The scrubbing head of a floor robot hangs from one lengthwise pin, so that it can tilt 3° to each side and follow the floor. This part joins the head's flat roof to that pin, which is 7.95 mm thick and whose axis runs 11 mm above the roof. The pin is held at both ends by a yoke with lugs 40 mm apart inside and a web 24 mm above the roof. Two nuts, 8 mm across, hang 2 mm below the web, 22 mm to each side of the pin's middle. Round the point under the pin's middle, the roof has four M4 threads, 26 mm apart across the pin and 20 mm along it. The head weighs 48 N, everything gets wet, and nobody will oil it. Quantity: 2,000 a year.

A slow tilt of a few degrees without oil suits a plastic that is its own bearing. A block of acetal does it without separate bushes. I saw it from flat bar and drill it in a jig, with the pin's hole reamed to 8 mm, which gives the pin 0.05 mm of play.

It is 39.2 mm long, which leaves 0.4 mm to each lug. That uses nearly all the length between them, to keep the head from twisting on the pin. The pressure is only 48 / (8 × 39.2) = 0.15 MPa.

The block is 40 mm wide and 20 high. That leaves 5 mm of plastic over the pin and 4 mm under the yoke's web for screw heads and tilt. Under the web's two nuts only 2 mm is left over the block's edges. A tilt of 3° lifts an edge by 20 × sin 3° = 1 mm, so it still clears them by 1 mm. Four 4.5 mm holes go straight down, with almost 7 mm of material between them and the pin's hole.

The model, in CadQuery:

```python
"""Roll block."""

import cadquery as cq


def grid(at, dx, dy):
    return [(at[0] + i * dx / 2, at[1] + j * dy / 2) for i in (-1, 1) for j in (-1, 1)]


HEAD_TOP = 42
BLOCK = (40, 39.2, 20)
BLOCK_SCREWS = grid((0, 0), 26, 20)
ROLL_AT = 53
PIN_D = 8
CLEAR = {3: 3.4, 4: 4.5, 5: 5.5, 6: 6.6}

pin = (
    cq.Workplane("XZ")
    .center(0, ROLL_AT - HEAD_TOP)
    .circle(PIN_D / 2)
    .extrude(BLOCK[1], both=True)
)

result = (
    cq.Workplane("XY")
    .box(*BLOCK, centered=(True, True, False))
    .cut(pin)
    .faces(">Z")
    .workplane(origin=(0, 0, BLOCK[2]))
    .pushPoints(BLOCK_SCREWS)
    .hole(CLEAR[4])
)
```
